Please design the frame of a hand-cranked feed pellet press: 20,000 a year, used damp, washed by hand. x runs back along the screw's axis from the clamping ring's front; z is up. Sizes in mm.

- Die: 54 across, x 4 to 8.8, 6 wide key up to z 29. An M62 x 3 ring presses on its front and ends at x 18.5.
- Feed screw: 43.8 across at x 11.8, 40.4 at x 116.9.
- Bush: shank 20 x 10.5, flange 34, seated at x 120.
- Hopper collar: 65.3 x 83.3 inside, centred at x 81, z 37 to 57, 1.2 rib in one side.
- Chute: clasps radius 26, x 23.5 to 54.5; 1.2 barbs at z 3, x 28 to 50.
- Clamp screw: M10 x 1.5, upright at x 65.
- Table: top at z -94, under a 1.5 cover; edge at x 90.
- Crank turns behind x 132.

Loads: 10 bar, 1,200 N clamping, 100 N sideways at z 183.

One casting has to hold pressure, carry the clamp and keep both screw bearings in line. At this volume I die cast it in aluminium A380, parted on its plane of symmetry. Die seat, bush seat and ring thread are turned in one chucking, so they share an axis.

The barrel's wall is 4 to 4.5 mm between its grooves, and 2.2 mm at the chute's notches, where hoop stress is about 1 MPa x 22 / 2.2 = 10 MPa. Six inside grooves stop the mix turning. The bore widens toward the mouth, which lets the core and the screw out. The die's seat is 4 mm deep, so the plate stands 0.8 mm proud and the ring clamps it first.

The side load rocks the frame with 100 N x 277 mm = 27.7 N m. The jaw reaches 31 mm each side of the screw and resists 37 N m. Behind the column a spine between two flutes carries the clamp's bending with even walls. The boss gives the M10 screw 18.5 mm of length.

The model, in FreeCAD:

```python
"""Body."""

import FreeCAD as App
import Part
from FreeCAD import Vector
from math import acos, atan2, cos, hypot, pi, radians, sin, tan

DRAFT = 1.5
MOUTH_X, COLLAR_X, BARREL_X, BARREL_END_X, REAR_X = 4.8, 18.5, 21, 120.5, 131
BARREL_R, BARREL_END_R, REAR_BOSS_R = 26.2, 25.2, 16
COLLAR_ROUND = 1.5
RING_THREAD = 62
PILOT_D = 58.2
PILOT_X = 7.4
MOUTH_R, BORE_X, FLOOR_X, BORE_R, BORE_END_R = 24, 12, 119.5, 22.4, 20.7  # a coned mouth leads the screw in
GROOVES, GROOVE_H, GROOVE_D = 6, 1.2, 3.5  # they keep the paste from turning with the screw
SEAT_D, KEY_W = 54.2, 6.4  # recess and key slot for the die
THRUST_X, THRUST_D = 120, 35  # spot face for the bush
THROAT = [(-5, 56, 107, 23.5, 6), (42, 48.5, 113.5, 41.5, 9), (57, 48.5, 113.5, 41.5, 9)]
THROAT_ROOM = [(5, 59, 104, 19.8, 3), (43, 52.5, 109.5, 37.5, 6), (58, 51.5, 110.5, 38.5, 6)]
COLUMN_X, COLUMN_BACK_X, COLUMN_W = 90, 101, 25
WEB_X, WEB_T, GUSSET_R, FLARE_Z, FLARE_R = 78.5, 5, 17, -19, 12
JAW_Z, JAW_T = -85.5, 7
JAW_NOSE_X, JAW_TIP_X, JAW_HALF, JAW_R = 46.5, 56.5, 38, 5
JAW_ROOT_R = 3  # blend under the jaw
FLUTE_Z, FLUTE_END_X, FLUTE_AT, FLUTE_W, FLUTE_FLOOR, KNEE_R = -27, 73, 5.4, 4.8, 4, 8
SPINE_X, SPINE_Z, SPINE_R = 109, -159.5, 22  # rib behind the column and under the arm
ARM_Z, ARM_T, CLAMP_X, BOSS_Z = -141.5, 11.5, 65, -160
CLAMP_THREAD = 10
CLAMP_SINK = 11.5
RING_FLANGE = 4
DIE_T = 4.8
DIE_BACK_X = RING_FLANGE + DIE_T
BUSH_D = 20
BUSH_L = 13
HOPPER = [(37, 46.5, 115.5, 43.7, 11, 11), (61, 46.2, 115.8, 44, 11, 11),
          (109, -12, 116.5, 75, 64, 14), (116, -12.5, 117, 75.5, 64, 14)]
HOPPER_KEY_W, HOPPER_KEY_H, HOPPER_KEY_PLAY = 1.6, 1.2, 0.4  # a rib in one wall keeps the overhang away from the crank
CHUTE_T = 1.6
CHUTE_GRIP = 0.5
BARB_X, BARB_END_X, BARB_Z, BARB_H, BARB_PLAY = 28, 50, 3, 1.2, 0.15  # inside each ear, in a notch of the barrel
BARB_HOLD, BARB_RAMP = 20, 60  # its lower and upper flank, in degrees from level
NOTCH_DROP = 1  # the notch reaches this much lower, as spreading the saddle draws the barbs down round the barrel

# sketch planes; their normals point to +z, -y and +x
XY = App.Rotation()
XZ = App.Rotation(Vector(1, 0, 0), 90)
YZ = App.Rotation(Vector(1, 1, 1), 120)


def taper(length, degrees=DRAFT):
    return length * tan(radians(degrees))


def arc(start, end, center):
    """The short way round a centre."""
    middle = (start + end) * 0.5 - center
    middle.normalize()
    return Part.Arc(start, center + middle * (start - center).Length, end).toShape()


def polygon(points, *rounds):
    """A closed outline; each round (x, y, radius) fillets the corner nearest to it."""
    corners = [Vector(x, y, 0) for x, y in points]
    radii = [0] * len(corners)
    for x, y, radius in rounds:
        nearest = min(range(len(corners)), key=lambda i: (corners[i] - Vector(x, y, 0)).Length)
        radii[nearest] = radius

    bends = []  # start, end and centre of the round at each corner
    for i, corner in enumerate(corners):
        if not radii[i]:
            bends.append((corner, corner, None))
            continue
        back = corners[i - 1] - corner
        ahead = corners[(i + 1) % len(corners)] - corner
        back.normalize()
        ahead.normalize()
        half = back.getAngle(ahead) / 2
        inward = back + ahead
        inward.normalize()
        reach = radii[i] / tan(half)
        bends.append((corner + back * reach, corner + ahead * reach, corner + inward * (radii[i] / sin(half))))

    edges = []
    for i, (start, end, center) in enumerate(bends):
        if center is not None:
            edges.append(arc(start, end, center))
        following = bends[(i + 1) % len(bends)][0]
        if (following - end).Length > 1e-6:
            edges.append(Part.LineSegment(end, following).toShape())
    return Part.Wire(edges)


def placed(wire, plane, offset=0):
    wire.Placement = App.Placement(plane.multVec(Vector(0, 0, offset)), plane)
    return wire


def extruded(plane, wire, offset, length):
    return Part.Face(placed(wire, plane, offset)).extrude(plane.multVec(Vector(0, 0, length)))


def turned(points, *rounds):
    """The solid of a half section, (x, r) about X."""
    return Part.Face(placed(polygon(points, *rounds), XZ)).revolve(Vector(0, 0, 0), Vector(1, 0, 0), 360)


def lofted(plane, sections):
    """A straight-sided loft through outlines, given as (offset, outline)."""
    return Part.makeLoft([placed(wire, plane, offset) for offset, wire in sections], True, True)


def barrel_r(x):
    return BARREL_R + (BARREL_END_R - BARREL_R) * (x - BARREL_X) / (BARREL_END_X - BARREL_X)


def collar_end():
    """Where the round behind the collar runs out on the barrel."""
    flank = atan2(RING_THREAD / 2 - BARREL_R, BARREL_X - COLLAR_X)
    slope = atan2(BARREL_R - BARREL_END_R, BARREL_END_X - BARREL_X)
    return BARREL_X + COLLAR_ROUND * tan((flank - slope) / 2) * cos(slope)


def throat_section(front, back, half, radius):
    """The ends lean away from the parting plane, y = 0."""
    lean = taper(half, 1)
    points = [(front, 0), (front + lean, -half), (back - lean, -half),
              (back, 0), (back - lean, half), (front + lean, half)]
    return polygon(points, *[(x, y, radius) for x, y in points if y])


def tray_section(front, back, half, radius):
    points = [(front, -half), (back, -half), (back, half), (front, half)]
    return polygon(points, *[(x, y, radius) for x, y in points])


def jaw_plan():
    root = COLUMN_W / 2 - 1
    points = [(JAW_NOSE_X, 0), (JAW_TIP_X, -JAW_HALF), (COLUMN_X + 1, -root), (COLUMN_X + 1, root), (JAW_TIP_X, JAW_HALF)]
    return polygon(points, (JAW_TIP_X, -JAW_HALF, JAW_R), (JAW_TIP_X, JAW_HALF, JAW_R))


def jaw_plate():
    """The upper jaw thins toward its tips, for draft."""
    top, under = JAW_Z - taper(JAW_HALF, 1), JAW_Z - JAW_T + taper(JAW_HALF, 1)
    plan = extruded(XY, jaw_plan(), JAW_Z - 2 * JAW_T, 4 * JAW_T)
    section = polygon([(0, JAW_Z), (-JAW_HALF, top), (-JAW_HALF, under), (0, JAW_Z - JAW_T), (JAW_HALF, under), (JAW_HALF, top)])
    return extruded(YZ, section, 0, COLUMN_BACK_X).common(plan)


def near(body, *point):
    """The edge that passes closest to a point."""
    target = Part.Vertex(*point)
    return min(body.Edges, key=lambda e: e.distToShape(target)[0])


def clamp_frame():
    """Back of the column, lower arm and screw boss, on the -y side of the parting."""
    flare = COLUMN_BACK_X + FLARE_R + 1

    def side(inset):
        front, rear = COLUMN_X + inset, COLUMN_BACK_X - inset
        top, under = ARM_Z - inset, ARM_Z - ARM_T + inset
        end, flare_z = CLAMP_X - COLUMN_W + inset, FLARE_Z + inset
        return polygon(
            [(front, -inset), (front, top), (end, top), (end, under),
             (rear, under), (rear, flare_z), (flare - inset, flare_z), (flare - inset, -inset)],
            (rear, flare_z, FLARE_R + inset),
            (rear, under, 18 - inset),
            (front, top, 5 + inset),
        )

    half, back = COLUMN_W / 2, CLAMP_X + 2 * COLUMN_W
    center, up = Vector(CLAMP_X, 0, 0), Vector(0, 0, 1)
    lines = Part.makePolygon([Vector(CLAMP_X, -half, 0), Vector(back, -half, 0), Vector(back, 0, 0), Vector(CLAMP_X - half, 0, 0)])
    outline = Part.Wire([Part.makeCircle(half, center, up, 180, 270), *lines.Edges])
    plan = extruded(XY, outline, BOSS_Z, -BOSS_Z)
    frame = lofted(XZ, [(0, side(0)), (half + 1, side(taper(half + 1)))]).common(plan)
    frame = frame.makeFillet(1, [near(frame, x, -half, JAW_Z) for x in (COLUMN_X, COLUMN_BACK_X)])

    half_disc = Part.Wire([
        Part.makeCircle(half, center, up, 180, 360),
        Part.LineSegment(Vector(CLAMP_X + half, 0, 0), Vector(CLAMP_X - half, 0, 0)).toShape(),
    ])
    boss = extruded(XY, half_disc, BOSS_Z - 1, ARM_Z - BOSS_Z - 1)
    # draft under the boss
    mould = extruded(
        YZ,
        polygon([(1, BOSS_Z - taper(1, 0.7)), (1, COLUMN_W), (-COLUMN_W, COLUMN_W), (-COLUMN_W, BOSS_Z + taper(COLUMN_W, 0.7))]),
        0,
        REAR_X,
    )
    frame = frame.fuse(boss).common(mould)
    bottom = min(frame.Faces, key=lambda f: f.CenterOfMass.z)
    return frame.makeFillet(1, [e for e in bottom.Edges if not isinstance(e.Curve, Part.Line)])


def spine():
    """It carries the clamp's bending from the boss round the knee to above the jaw."""
    x, z, half = COLUMN_X + 2, ARM_Z - 2, FLUTE_AT - 1
    side = polygon(
        [(x, FLUTE_Z), (SPINE_X, JAW_Z + 5), (SPINE_X, SPINE_Z), (FLUTE_END_X - 1, SPINE_Z), (FLUTE_END_X - 1, z), (x, z)],
        (SPINE_X, JAW_Z, SPINE_R),
        (SPINE_X, SPINE_Z, SPINE_R),
    )
    return extruded(XZ, side, -half, 2 * half)


def flutes():
    """One on each side of the spine; they give it draft and keep the walls even."""
    x, z, deep = COLUMN_X + FLUTE_FLOOR, ARM_Z - FLUTE_FLOOR, 24
    knee, knee_end = Vector(x, 0, z + KNEE_R), Vector(x - KNEE_R, 0, z)
    floor = Part.Wire([
        Part.LineSegment(Vector(x, 0, 0), knee).toShape(),
        arc(knee, knee_end, Vector(x - KNEE_R, 0, z + KNEE_R)),
        Part.LineSegment(knee_end, Vector(CLAMP_X, 0, z)).toShape(),
    ])
    half, wide = FLUTE_W / 2, FLUTE_W / 2 + taper(deep, 2)
    left, right = [
        floor.makePipeShell([polygon(
            [(x, y - half), (x + deep, y - wide), (x + deep, y + wide), (x, y + half)],
            (x, y - half, 1),
            (x, y + half, 1),
        )], True, False)
        for y in (-FLUTE_AT, FLUTE_AT)
    ]
    ends = extruded(  # drafted ends
        XZ,
        polygon([(x - 1, FLUTE_Z), (x + deep + 1, FLUTE_Z + 1), (x + deep + 1, z - deep - 1), (FLUTE_END_X - 1, z - deep - 1),
                 (FLUTE_END_X, z + 1)]),
        -COLUMN_W,
        2 * COLUMN_W,
    )
    return [left.common(ends), right.common(ends)]


def column_web():
    foot, toe = JAW_Z - 1.5, WEB_X - GUSSET_R - 1
    side = polygon(
        [(toe, 0), (toe, FLARE_Z), (WEB_X, FLARE_Z), (WEB_X, foot), (toe, foot), (toe, foot - 3),
         (COLUMN_X + 3, foot - 3), (COLUMN_X + 3, 0)],
        (WEB_X, foot, GUSSET_R),
        (WEB_X, FLARE_Z, FLARE_R + 1),
    )
    web = extruded(XZ, side, -WEB_T / 2, WEB_T)
    return web.makeFillet(2, [near(web, WEB_X, y, JAW_Z / 2) for y in (-WEB_T, WEB_T)])


def collar():
    pilot, crest, end = PILOT_D / 2, RING_THREAD / 2, collar_end()
    return turned([(MOUTH_X, 0), (MOUTH_X, pilot), (PILOT_X, pilot), (PILOT_X + crest - pilot, crest),
                   (COLLAR_X, crest), (BARREL_X, BARREL_R), (end, barrel_r(end)), (end, 0)],
                  (BARREL_X, BARREL_R, COLLAR_ROUND))


def rear_end():
    """Rounded end and bearing boss."""
    length, drop = 4, 3.5
    radius = (length ** 2 + drop ** 2) / (2 * drop)
    corner = BARREL_END_X + radius * drop / length  # the round starts level and ends at length and drop
    return turned(
        [(BARREL_END_X, 0), (BARREL_END_X, BARREL_END_R), (corner, BARREL_END_R),
         (BARREL_END_X + length, BARREL_END_R - drop), (BARREL_END_X + 5, REAR_BOSS_R + 1), (REAR_X, REAR_BOSS_R), (REAR_X, 0)],
        (corner, BARREL_END_R, radius),
        (BARREL_END_X + 5, REAR_BOSS_R + 1, 1.5),
    )


def body_outside():
    start = collar_end()
    body = turned([(start, 0), (start, barrel_r(start)), (BARREL_END_X, BARREL_END_R), (BARREL_END_X, 0)])
    throat = lofted(XY, [(z, throat_section(*row)) for z, *row in THROAT])
    for part in (throat, clamp_frame(), column_web(), jaw_plate()):
        body = body.fuse(part)
    body = body.common(Part.makeBox(400, 100, 400, Vector(-200, -100, -200))).removeSplitter()

    middles = [(e, e.valueAt((e.FirstParameter + e.LastParameter) / 2)) for e in body.Edges]
    middles = [(e, p) for e, p in middles if p.y < -0.1 and BARREL_X + 1 < p.x < FLOOR_X]
    on_barrel = [e for e, p in middles if abs(hypot(p.y, p.z) - barrel_r(p.x)) < 0.01]
    on_jaw = [e for e, p in middles if abs(p.z - JAW_Z) < 0.5 and p.x > CLAMP_X and p.y > -10]
    body = body.makeFillet(3, [*on_barrel, *on_jaw, near(body, COLUMN_X, -WEB_T / 2, JAW_Z / 2)])
    body = body.makeFillet(JAW_ROOT_R, [near(body, COLUMN_X, -COLUMN_W / 4, JAW_Z - JAW_T)])

    body = body.fuse(body.mirror(Vector(0, 0, 0), Vector(0, 1, 0)))
    body = body.fuse(spine()).removeSplitter()
    return body.fuse(collar()).fuse(rear_end())


def bore_section(r):
    """A circle with round grooves, their corners filleted by 1."""

    def polar(radius, angle):
        return Vector(radius * cos(angle), radius * sin(angle), 0)

    groove_r = GROOVE_D / 2
    at = r + GROOVE_H - groove_r
    spread = acos(((r + 1) ** 2 + at ** 2 - (groove_r + 1) ** 2) / (2 * (r + 1) * at))
    step = 2 * pi / GROOVES
    edges = []
    for i in range(GROOVES):
        angle = radians(30) + i * step
        groove = polar(at, angle)
        before, after = polar(r + 1, angle - spread), polar(r + 1, angle + spread)
        first = groove + (before - groove) * (groove_r / (groove_r + 1))
        last = groove + (after - groove) * (groove_r / (groove_r + 1))
        edges += [
            arc(polar(r, angle - spread), first, before),
            arc(first, last, groove),
            arc(last, polar(r, angle + spread), after),
            arc(polar(r, angle + spread), polar(r, angle + step - spread), Vector(0, 0, 0)),
        ]
    return Part.Wire(edges)


def barrel_room():
    """The tapered bore lies close round the flight, with narrow lengthwise grooves."""
    mouth = turned([(MOUTH_X, 0), (MOUTH_X, MOUTH_R + 0.3), (DIE_BACK_X + 1, MOUTH_R), (BORE_X + 1, BORE_R - 0.5), (BORE_X + 1, 0)])
    bore = lofted(YZ, [(BORE_X - 2, bore_section(BORE_R)), (FLOOR_X, bore_section(BORE_END_R))])
    floor = max(bore.Faces, key=lambda f: f.CenterOfMass.x)
    return bore.makeFillet(0.8, floor.Edges).fuse(mouth)


def throat_room():
    return lofted(XY, [(z, tray_section(*row)) for z, *row in THROAT_ROOM])


def key_slot():
    """It widens toward the mouth."""
    end, z = DIE_BACK_X + 0.5, RING_THREAD / 2 - 2
    sections = []
    for x, grow in ((end - DIE_T, taper(DIE_T, 3)), (end, 0)):
        wide, high = KEY_W / 2 + grow, 4 + grow
        sections.append((x, polygon([(-wide, z - high), (wide, z - high), (wide, z + high), (-wide, z + high)])))
    return lofted(YZ, sections)


def barbs(start, end, play=0, drop=0):
    """The catches inside the chute's ears; with play and drop, their notches in the barrel."""
    reach = BARB_H + CHUTE_T / 2
    sections = []
    for x in (start - play, end + play):
        y, low = barrel_r(x) - CHUTE_GRIP - BARB_H - play, BARB_Z - play - drop - taper(x - BARB_X, 0.5)
        out, top = reach + 2 * play, BARB_Z + 0.5 + play
        sections.append((x, polygon([(y, low), (y + out, low - taper(out, BARB_HOLD)),
                                     (y + out - 0.6, top + taper(out - 0.6, BARB_RAMP)), (y, top)])))
    barb = lofted(YZ, sections)
    return [barb, barb.mirror(Vector(0, 0, 0), Vector(0, 1, 0))]


def hopper_key(play=0):
    """The rib in the hopper's collar; with play, its groove in the throat."""
    z, front, back, half, _ = THROAT[-1]
    x, deep = (front + back) / 2, 2.5
    sections = []
    for level, slim in ((HOPPER[0][0], taper(z - HOPPER[0][0], 0.6)), (z, 0)):
        y = half - HOPPER_KEY_H - play + slim
        wide = HOPPER_KEY_W / 2 + play - slim + 0.5
        narrow = wide - taper(deep, 10)
        sections.append((level, polygon([(x - narrow, y), (x + narrow, y), (x + wide, y + deep), (x - wide, y + deep)])))
    return lofted(XY, sections)


def catches():
    return [*barbs(BARB_X, BARB_END_X, BARB_PLAY, NOTCH_DROP), hopper_key(HOPPER_KEY_PLAY)]


body = body_outside()
for room in (barrel_room(), throat_room(), key_slot(), *flutes(), *catches()):
    body = body.cut(room)
for x, d, length in ((0, SEAT_D, DIE_BACK_X), (FLOOR_X - 1, THRUST_D, THRUST_X - FLOOR_X + 1), (THRUST_X, BUSH_D, BUSH_L)):
    body = body.cut(Part.makeCylinder(d / 2, length, Vector(x, 0, 0), Vector(1, 0, 0)))
body = body.cut(Part.makeCylinder(CLAMP_THREAD / 2, ARM_Z - BOSS_Z + 1, Vector(CLAMP_X, 0, BOSS_Z)))
sink = Part.makeCone(CLAMP_SINK / 2, CLAMP_THREAD / 2, (CLAMP_SINK - CLAMP_THREAD) / 2, Vector(CLAMP_X, 0, BOSS_Z))

result = body.cut(sink)
Part.show(result)
```
